A loose or broken motorcycle chain must be turned away from the crankcase and the clutch push rod by this guard, which stands round the front sprocket inside the engine cover. Take the sprocket's axis as origin and heights from three M5 tapped bosses at (70.4, 17.5), (28.9, -66.5) and (-47.5, -71.2) mm. The running chain reaches 50.7 mm radius, needs a 4 mm gap, and leaves toward -x, tilted 15° toward +y. Shield it from 6 to 20 mm height; nothing may exceed 23 mm. The clutch release turns about (62.0, -27.5): its lever's head, 13.5 mm in radius, rises to 3.9 mm height, and a rim of 8 mm radius rises to 5.7 mm. Expect chain blows, oil, grit and spray. 40,000 a year.

The guard has to bend under a blow and not break, so it is a 2 mm band of S355 steel, zinc plated against spray. Its inside radius of 56 mm leaves 5.3 mm to the chain. The arc covers 148°, and straight legs of 43 and 62.5 mm follow the chain out on both sides.

The straight part of the band starts 5 mm above the bosses and ends at 21.5 mm. It therefore passes 1.1 mm over the lever's head, and its outer face stays 1.8 mm clear of the rim.

Three tabs, turned outward with a 3 mm inside bend, reach the bosses. Their 6 mm holes let M5 screws take up errors of the press.

The blank is curved and flanged in one press stroke, then trimmed and pierced. For this both legs open toward the punch, one of them by only 2°, so the punch can withdraw.

The part in OpenSCAD (millimetres):

```openscad
// Chain guide. A curved band with a flange, of which three tabs are left.
// The origin is on the sprocket's axis, 51 mm below the faces of the bosses.

$fn = 96;
ARC_FN = 360;  // facets of a full turn of the band
eps = 0.01;    // overlap of joined bodies and of cutters

FIELD_L = 330;  // size of the block that cuts away the flange round the tabs
FIELD_W = 250;
GUIDE_SEAT = 51;
GUIDE_R = 56;
GUIDE_T = 2;
GUIDE_W = 16.5;
GUIDE_FROM = 60;
GUIDE_TO = -88;
GUIDE_LEGS = [43, 62.5];
TAB_R = 8;
TAB_BEND = 3;
TAB_HOLE = 6;
// angle on the arc, along the leg, screw out from the inner face, width
TABS = [
    [14, 0, 16.5, 23],
    [-66.5, 0, 16.5, 25],
    [GUIDE_TO, 50, 13.5, 23]
];
GUIDE_FOOT = GUIDE_SEAT + GUIDE_T + TAB_BEND;

t = GUIDE_T;
top = GUIDE_FOOT + GUIDE_W;
flange = 30;

// Turn a body, made at angle 0, to its angle on the guide's arc.
module on_guide(angle) {
    rotate([0, 0, angle]) children();
}

// A guide tab round its screw hole. It points along x, and runs on through the band's inner face at x = -out.
module tab(along, angle, out, width) {
    root = GUIDE_T + TAB_BEND - out;
    half = width / 2;
    run = 2 * GUIDE_T + TAB_BEND + 1;
    skew = run * tan(angle - 90 * round(angle / 90));  // through the bend its sides lie along the trimming cams

    translate([GUIDE_R + out, -along, GUIDE_FOOT - GUIDE_W - eps])
        linear_extrude(height = GUIDE_W + 2 * eps)
            difference() {
                union() {
                    hull() {
                        circle(r = TAB_R);
                        polygon([[0, 0], [root, half], [root, -half]]);
                    }
                    polygon([
                        [root, half],
                        [root - run, skew + half],
                        [root - run, skew - half],
                        [root, -half]
                    ]);
                }
                circle(d = TAB_HOLE);
            }
}

// Points of the bend at radius r, from angle a to angle b.
function bend(r, a, b, n = 24) = [
    for (i = [0:n])
        let (w = a + (b - a) * i / n)
        [t + TAB_BEND + r * cos(w), GUIDE_FOOT + r * sin(w)]
];

// The band's section (out from the inner face, z) at angle 0.
module section() {
    translate([GUIDE_R, 0])
        polygon(concat(
            [[0, top]],
            bend(TAB_BEND + t, 180, 270),
            [[flange, GUIDE_SEAT], [flange, GUIDE_SEAT + t]],
            bend(TAB_BEND, 270, 180),
            [[t, top]]
        ));
}

// A straight run of the band, from y = from down to y = to.
module leg(from, to) {
    translate([0, from, 0])
        rotate([90, 0, 0])
            linear_extrude(height = from - to)
                section();
}

// down one leg, round the arc and out along the other
module guide() {
    on_guide(GUIDE_TO)
        rotate_extrude(angle = GUIDE_FROM - GUIDE_TO, $fn = ARC_FN)
            section();
    on_guide(GUIDE_FROM) leg(GUIDE_LEGS[0], -eps);
    on_guide(GUIDE_TO) leg(eps, -GUIDE_LEGS[1]);
}

// all of the flange but the tabs
module waste() {
    difference() {
        translate([-FIELD_L / 2, -FIELD_W / 2, GUIDE_FOOT - GUIDE_W])
            cube([FIELD_L, FIELD_W, GUIDE_W]);
        for (p = TABS)
            on_guide(p[0]) tab(p[1], p[0], p[2], p[3]);
    }
}

difference() {
    guide();
    waste();
}
```
